On the side facing the robot's body, the elbow's moving rod and pins must be kept away from fingers. Design the cover for this; it stays fixed to the upper arm.

Start from the elbow axis at the inner face of the upper arm's link and measure outward, away from the body. The link is 4 mm thick, has a 48 mm round end and runs toward the shoulder as a 30 mm strap. It has two M4 threads on its centreline, 14 mm either side of the axis. A screw head on the axis stands 3.75 mm in from the face. A tie rod, 8 mm wide with a 14 mm eye, lies from 5.5 to 9.5 mm outward. Its eye swings on a 22.5 mm radius, and the rod leaves toward the shoulder; within 16 mm of the eye's centre it bends 4 mm in toward the link's centreline.

The turning outer cover, 70 mm across, begins at 19.35 mm. The upper arm's covers end 35.7 mm from the axis. The skirt leaves 18 mm of room inward. Wiped daily; 100 a year.

This is a guard with almost no load, so it is a thin shell printed in tough resin, 2.5 mm thick, sanded and painted. That avoids a mould for 100 pieces a year.

The cup is 70 mm across, in line with the turning cover, and stops 0.7 mm short of it, so no finger enters the gap. Inside it is 65 mm wide. The rod's eye reaches 22.5 + 7 = 29.5 mm from the axis and clears the wall by 3 mm.

It reaches 10 mm inward of the link, well within the 18 mm of room, and leaves 3.75 mm over the pivot's screw head. Two bosses rest on the link. Each M4 screw passes 4 mm of resin and fills the link's 4 mm thread, with its head sunk in a well.

Toward the shoulder the rim is cut away: 31 mm wide for the link's strap and, outward of the link, 48 mm wide for the rod. There the rod's outer edge lies at most 22.5 - 4 + 4 = 22.5 mm off the centreline and clears the opening by 1.5 mm. The upper arm's covers close that side. The inner edge is rounded to 6 mm.

The model, in build123d:

```python
"""Elbow inner cap. The elbow axis is Z, pointing outward; X points toward the shoulder. The inner face of the upper arm's link lies at z = 176."""

import math
from functools import cache
from build123d import *

WALL = 2.5
RUNNING = 0.7
UPPER_Z, FORE_Z, LINK_T = 178, 208, 4  # middle planes of the two links, where their covers part
ELBOW_R, ELBOW_Z_SPAN, ELBOW_PART, ELBOW_EDGE = 35, (166, 234), 195, (6, 12)
RING_R, RING_T = (22, 19), 2
CLEAR = {3: 3.4, 4: 4.5, 5: 5.5}  # clearance holes by thread
UPPER_LINK, FORE_LINK = (26, 30, 24), (29, 22, 160)  # head, strap, elbow end; elbow end, strap, length
CRANK = 22.5
ELBOW_PCD = 34
INNER_CAP_SCREWS = [(-14, 0), (14, 0)]
LEDGE_T = 4
UP = (Align.CENTER, Align.CENTER, Align.MIN)


def sin(degrees):
    return math.sin(math.radians(degrees))


def cos(degrees):
    return math.cos(math.radians(degrees))


def polar(radius, degrees):
    return radius * cos(degrees), radius * sin(degrees)


def slab(x=(-500, 500), y=(-500, 500), z=(-500, 900)):
    return Solid.make_box(x[1] - x[0], y[1] - y[0], z[1] - z[0], Plane((x[0], y[0], z[0])))


@cache
def elbow_body(inset=0):
    with BuildPart() as body:
        with Locations((0, 0, ELBOW_Z_SPAN[0] + inset)):
            Cylinder(ELBOW_R - inset, ELBOW_Z_SPAN[1] - ELBOW_Z_SPAN[0] - 2 * inset, align=UP, rotation=(0, 0, 120))
        for end, radius in zip((0, -1), ELBOW_EDGE):
            fillet(body.edges().filter_by(GeomType.CIRCLE).sort_by(Axis.Z)[end], radius - inset)
    return body.part


def ring_of(diameter, turns):
    return [polar(diameter / 2, turn) for turn in turns]


def rods(plane, places, diameter, start, end):
    """Cylinders square to a plane, for holes and bosses."""
    return [Solid.make_cylinder(diameter / 2, end - start, Plane(plane.from_local_coords((u, v, start)), plane.x_dir, plane.z_dir)) for u, v in places]


XY = Plane.XY
LINK_FACES = (UPPER_Z - LINK_T / 2, UPPER_Z + LINK_T / 2, FORE_Z - LINK_T / 2, FORE_Z + LINK_T / 2)
OUTER_CAP_SCREWS = ring_of(ELBOW_PCD, (0, 180))
way = -1

face = ELBOW_Z_SPAN[way > 0]
half, link, screws = (FORE_LINK[1] / 2, LINK_FACES[3], OUTER_CAP_SCREWS) if way > 0 else (UPPER_LINK[1] / 2, LINK_FACES[0], INNER_CAP_SCREWS)
solid = rods(XY, screws, 11.4, *sorted((link, face))) + (rods(XY, [(0, 0)], 2 * RING_R[0] + 4, face - RING_T - WALL, face) if way > 0 else [])
with BuildPart() as cap:
    add(elbow_body())
    add(elbow_body(WALL) - solid, mode=Mode.SUBTRACT)
    split(bisect_by=XY.offset(ELBOW_PART + way * RUNNING / 2), keep=Keep.TOP if way > 0 else Keep.BOTTOM)
    add(slab((22, 50), (-half - 0.5, half + 0.5), sorted((link + way * 0.4, ELBOW_PART))), mode=Mode.SUBTRACT)
    add(rods(XY, screws, CLEAR[4], 100, 300), mode=Mode.SUBTRACT)
    add(rods(XY, screws, 8.2, *sorted((link + way * LEDGE_T, face))), mode=Mode.SUBTRACT)
    if way > 0:
        add(rods(XY, [(0, 0)], 2 * RING_R[0] + 0.4, face - RING_T, face), mode=Mode.SUBTRACT)
    else:
        add(slab((15, 50), (-CRANK - 1.5, CRANK + 1.5), (LINK_FACES[1], ELBOW_PART)), mode=Mode.SUBTRACT)  # way for the tie rod

result = cap.part
```
